- Purpose: joins the supply cables to a robot's own leads and houses a circuit board, at the back of the robot's base.
- Datum: middle of the four threads in the base's flat, upright joint face.
- The base has four M8 threads, 80 mm to either side and 141.5 mm above and below.
- A split rubber insert, 146 wide, 127 high and 14 mm thick when free, leads seven cables into the base. It seals when squeezed to 144 × 125 mm. Its centre is 35 mm below the datum.
- The board is 110 × 150 mm, on four M4 screws at 96 × 136 mm. It must be reachable with the box in place.
- From outside come a motor connector (cut-out 112 × 35 mm, four M4 at 130 × 32 mm), an M32 × 1.5 data socket and an M8 earth screw.
- Coolant splashes it: IP65.
- Load: the pull of cables up to 30 mm thick.
- 400 a year.

Three things must reach this box from different directions: cables from the base, plugs from outside and a hand for the board. It is therefore open on one side for a lid, and the board stands on 8 mm bosses on the wall opposite.

It is sand cast in A356, which gives bosses, lugs and thick spots in one piece, and 400 a year pay for the pattern. The loads are small enough for metal that is not heat-treated. The walls are 8 mm. The joint wall is 14 mm, the thickness of the cable insert, and its lugs put the M8 screws outside the sealed room.

The box is 255 mm high and 240 mm wide. It is 190 mm deep at the bottom and 135 mm at the top, so the connector face leans by 12°. Four bosses of 24 mm in the corners, and three of 20 mm midway along the bottom and the two tall sides, take the lid's M6 screws. The corner four alone would stand up to 232 mm apart, and between them a 3 mm lid would bow off its 1 mm rubber gasket and miss IP65. The seven stand at most 116 mm apart, and the designer of the lid and its gasket is asked for a lid 6 mm thick, of aluminium, and for seven holes in both. The lid bows most along the joint wall, where the rubber presses on a width of up to 14 mm and the screws stand 113.5 mm apart. With 1 N/mm² there, a 26 mm strip of this lid, with I = 26 × 6³ / 12 = 468 mm⁴, bows by at most 14 × 113.5⁴ / (384 × 70,000 × 468) = 0.18 mm between two screws. That is less than the 0.2 mm by which the gasket is squeezed, and the rubber presses less as the lid bows; 3 mm over 227 mm would bow 2³ × 2⁴ = 128 times as far. The bosses on the tall sides leave 116 mm between them, through which the 110 mm board passes.

Only the joint face, the lid's face and the connector face are milled all over. The openings for the motor connector and the cable insert are cast; the data socket's hole and the screw holes are drilled, and all but the joint's four are tapped. As cast, the connector face would be too rough and uneven for the seals of the motor connector and the data socket, and so would miss IP65. It therefore has 3 mm of stock and is milled flat, down to the 8 mm wall.

The part in build123d (millimetres):

```python
"""Connector box. The origin is on the robot's upright turning axis, at the foot of its base; the brief's datum is at (-410, 0, 172.5). x points into the base, z up."""

import functools
from typing import NamedTuple
from build123d import *

STOCK = 3  # left on cast faces for machining
GASKET_GAP = 0.8
DUCT_X, DUCT_W, BOX_LOW, BOX_HIGH, BOX_BACK, BOX_LEAN, BOX_WALL, BOX_LUG = -410, 240, 45, 300, -600, 55, 8, 28
LID_T = 6
BOARD_T = 1.6
BOARD_AT = (-490, 172)
BOARD_HOLES = (96, 136)
X, Y, Z = Vector(1, 0, 0), Vector(0, 1, 0), Vector(0, 0, 1)
THREAD_PITCH = {4: 0.7, 5: 0.8, 6: 1, 8: 1.25, 10: 1.5, 12: 1.75, 16: 2, 20: 2.5, 24: 3}
CLEARANCE = {4: 4.5, 5: 5.5, 6: 6.6, 8: 9, 10: 11, 12: 13.5, 16: 17.5, 20: 22, 24: 26}
HEAD = {4: (7, 3), 5: (8.5, 4), 6: (10, 5), 8: (13, 6), 10: (16, 8), 12: (18, 10), 16: (24, 14)}  # ISO 4762: head, key


def facing(origin, normal):
    """A frame on a face, with z out of it."""
    return Plane(origin, Y if abs(normal.X) > 0.9 else X - normal * normal.X, normal).location


def grid(w, h):
    return [(x * w / 2, y * h / 2) for x in (-1, 1) for y in (-1, 1)]


class Holes(NamedTuple):
    """Holes from the face `at` inward. kind: drill, flat (a counterbore), ream or tap."""

    at: Location
    points: list
    d: float
    depth: float
    kind: str = "drill"
    fine: float = 0
    tip: bool = False  # ends in the drill's point

    @property
    def pitch(self):
        return self.fine or THREAD_PITCH[self.d]

    @property
    def core(self):
        return round(self.d - self.pitch + 0.01, 1) if self.kind == "tap" else self.d

    @property
    def drilled(self):
        return self.depth + (2 * self.pitch if self.kind == "tap" else 0)

    def places(self):
        return [self.at * Pos(*p) for p in self.points]

    def seen(self, frame):
        return self._replace(at=frame * self.at)

    def solids(self):
        tool = Solid.make_cylinder(self.d / 2, self.depth, Plane.XY.offset(-self.depth))
        if self.kind == "tap":
            tool = tool.fuse(Solid.make_cylinder(self.core / 2, self.drilled, Plane.XY.offset(-self.drilled)))
        if self.tip:
            tool = tool.fuse(Solid.make_cone(0, self.d / 2, 0.3 * self.d, Plane.XY.offset(-self.depth - 0.3 * self.d)))
        return [tool.moved(p) for p in self.places()]


class Bore(NamedTuple):
    """A round cut that rises `depth` from its floor `at`; a ring if it has an inner diameter. fit: its wall locates a mate."""

    at: Location
    d: float
    depth: float
    inner: float = 0
    fit: bool = False

    def solids(self):
        tool = Solid.make_cylinder(self.d / 2, self.depth)
        return [(tool.cut(Solid.make_cylinder(self.inner / 2, self.depth)) if self.inner else tool).moved(self.at)]


class Flat(NamedTuple):
    """A milled face, w x h, with the cutter's corners."""

    at: Location
    w: float
    h: float
    depth: float

    def solids(self):
        tool = Solid.make_box(self.w, self.h, self.depth, Plane((-self.w / 2, -self.h / 2, 0)))
        return [tool.fillet(10, tool.edges().filter_by(Axis.Z)).moved(self.at)]


class Flank(NamedTuple):
    """A wall along x that is milled with the cutter's side, `depth` high over its floor; the air is on +y."""

    at: Location
    length: float
    depth: float

    def solids(self):
        return [Solid.make_box(self.length, 20, self.depth, Plane((-self.length / 2, 0, 0))).moved(self.at)]


class Screws(NamedTuple):
    """A pattern of screws: heads on the face `at`, through `grip` of work."""

    at: Location
    points: list
    d: int
    length: float
    grip: float

    def places(self):
        return [self.at * Pos(*p) for p in self.points]

    def seen(self, frame):
        return self._replace(at=frame * self.at)

    def clear(self, above=0, depth=None):
        return Holes(self.at * Pos(0, 0, above), self.points, CLEARANCE[self.d], depth or self.grip + above + 1)

    def sunk(self, depth, d=None):
        return Holes(self.at * Pos(0, 0, depth), self.points, d or HEAD[self.d][0] + 2, depth, "flat")

    def tapped(self, depth=None):
        return Holes(self.at * Pos(0, 0, -self.grip), self.points, self.d, depth or self.length - self.grip + 2 * THREAD_PITCH[self.d], "tap")


def machine(cuts):
    """Takes faces, bores and holes off the part that is being built."""
    for kinds in ((Bore, Flat, Flank), (Holes,)):
        if tools := [s for cut in cuts if isinstance(cut, kinds) for s in cut.solids()]:
            add(tools, mode=Mode.SUBTRACT)


def drum(at, r, length, edge=0):
    """A cylinder that rises from `at`, with rounded edges."""
    solid = Solid.make_cylinder(r, length)
    return (solid.fillet(edge, solid.edges().filter_by(GeomType.CIRCLE)) if edge else solid).moved(at)


def block(x0, x1, y0, y1, z0, z1, edge=0):
    (x0, x1), (y0, y1), (z0, z1) = sorted((x0, x1)), sorted((y0, y1)), sorted((z0, z1))
    solid = Solid.make_box(x1 - x0, y1 - y0, z1 - z0, Plane((x0, y0, z0)))
    return solid.fillet(edge, solid.edges()) if edge else solid


def across(y):
    """The x-z plane at y; it extrudes toward -y."""
    return Plane.XZ.offset(-y)


def outline(plane, points, radius=0):
    """A polygon with round corners; a point's third number is its own radius."""
    with BuildSketch(plane) as sketch:
        Polygon(*[p[:2] for p in points], align=None)
        for x, y, r, *_ in ((*p, radius) for p in points):
            if r:
                fillet(sketch.vertices().sort_by_distance((x, y, 0))[0], r)
    face = sketch.sketch.face()
    return face if face.normal_at().dot(plane.z_dir) > 0 else -face


along_x = lambda x, z=0, way=X: facing((x, 0, z), way)
along_y = lambda y, x=0, z=0, way=-Y: facing((x, y, z), way)
level = lambda z, x=0, y=0, way=Z: facing((x, y, z), way)
behind = lambda at, z: at * Pos(0, 0, -z)
flipped = lambda at: at * Rot(180, 0, 0)
BOX_FACE = facing((BOX_BACK + BOX_LEAN / 2, 0, (BOX_LOW + BOX_HIGH) / 2), Vector(BOX_LOW - BOX_HIGH, 0, BOX_LEAN).normalized())
BOX_SCREWS = Screws(along_x(DUCT_X - 14, (BOX_LOW + BOX_HIGH) / 2, -X), grid(DUCT_W - 80, BOX_HIGH - BOX_LOW + BOX_LUG), 8, 30, 14)
LID_POINTS = [(DUCT_X - 14, BOX_LOW + 14), (DUCT_X - 14, BOX_HIGH - 14), (BOX_BACK + BOX_LEAN + 12, BOX_HIGH - 14), (BOX_BACK + 17, BOX_LOW + 14)]
LID_MIDDLES = [((DUCT_X + BOX_BACK) / 2, BOX_LOW + 14), *((x, (BOX_LOW + BOX_HIGH) / 2) for x in (DUCT_X - 12, BOX_BACK + BOX_LEAN / 2 + 14.5))]  # the board passes between the last two
LID_AT = along_y(-DUCT_W / 2 - GASKET_GAP)
LID_SCREWS = Screws(behind(LID_AT, -LID_T), LID_POINTS + LID_MIDDLES, 6, 16, LID_T + GASKET_GAP)
BOARD_FLOOR = along_y(DUCT_W / 2 - BOX_WALL - 8, *BOARD_AT)
BOARD_SCREWS = Screws(behind(BOARD_FLOOR, -BOARD_T), grid(*BOARD_HOLES), 4, 10, BOARD_T)
MOTOR_SOCKET_AT, MOTOR_SOCKET_CUT = BOX_FACE * Pos(-20, 60), (112, 35)  # a size 24 B housing
MOTOR_SOCKET_SCREWS = Screws(behind(MOTOR_SOCKET_AT, -4), grid(130, 32), 4, 12, 4)
DATA_SOCKET = Holes(BOX_FACE, [(50, -45)], 32, BOX_WALL + 4, "tap", 1.5)
EARTH_SCREW = Screws(level(2), [(0, 0)], 8, 12, 2)
BOX_EARTH = BOX_FACE * Pos(-60, -10) * Rot(0, 0, 180)
TRANSIT = (-72, 72, BOX_LOW + 30, 200)  # the cables' way out of the box, in y and z


def box_outline(plane, inset=0, front=0, radius=8, stock=0):
    """The box seen from its lid, with stock on the leaning connector face."""
    x, back = DUCT_X - inset + front, BOX_BACK - 1.02 * stock
    return outline(plane, [(x, BOX_LOW + inset), (x, BOX_HIGH - inset), (back + BOX_LEAN + 0.8 * inset, BOX_HIGH - inset), (back + 1.2 * inset, BOX_LOW + inset)], radius)


@functools.cache
def box_casting():
    with BuildPart() as box:
        extrude(box_outline(across(DUCT_W / 2), 0, -1, 2, STOCK), DUCT_W + STOCK)
        with BuildSketch(Plane.YZ.offset(DUCT_X - 14)):
            with Locations((0, (BOX_LOW + BOX_HIGH) / 2)):
                RectangleRounded(DUCT_W - 40, BOX_HIGH - BOX_LOW + 2 * BOX_LUG, 14)
        extrude(amount=14 + STOCK)
        extrude(box_outline(across(DUCT_W / 2 - BOX_WALL), BOX_WALL, BOX_WALL - 14), DUCT_W + STOCK, mode=Mode.SUBTRACT)
        add([drum(along_y(-DUCT_W / 2 + 20, *p), r, 20 + STOCK) for r, points in ((12, LID_POINTS), (10, LID_MIDDLES)) for p in points])
        add([drum(behind(BOARD_FLOOR * Pos(*p), 9), 6, 9) for p in BOARD_SCREWS.points])
        add(drum(behind(BOX_EARTH, 20), 10, 16))
        w, h = (v / 2 for v in MOTOR_SOCKET_CUT)
        add([block(DUCT_X - 30, DUCT_X + 10, *TRANSIT, 8), block(-w, w, -h, h, -20, 10, 3).moved(MOTOR_SOCKET_AT)], mode=Mode.SUBTRACT)
    return box.part


BOX_MID = ((BOX_BACK + DUCT_X) / 2, (BOX_LOW + BOX_HIGH) / 2)
BOX_CUTS = [Flat(along_x(DUCT_X, BOX_MID[1]), DUCT_W - 36, BOX_HIGH - BOX_LOW + 3 * BOX_LUG, STOCK + 2), Flat(along_y(-DUCT_W / 2, *BOX_MID), DUCT_X - BOX_BACK + 30, BOX_HIGH - BOX_LOW + 24, STOCK + 2),
            Flat(BOX_FACE, DUCT_W + 30, BOX_HIGH - BOX_LOW + 30, STOCK + 2),  # the connectors seal on it
            Holes(flipped(behind(BOX_SCREWS.at, 14)), BOX_SCREWS.points, CLEARANCE[8], 15), LID_SCREWS.tapped(), BOARD_SCREWS.tapped(),
            DATA_SOCKET, MOTOR_SOCKET_SCREWS.tapped(), EARTH_SCREW.seen(BOX_EARTH).tapped()]

with BuildPart() as box:
    add(box_casting())
    machine(BOX_CUTS)

result = box.part
```
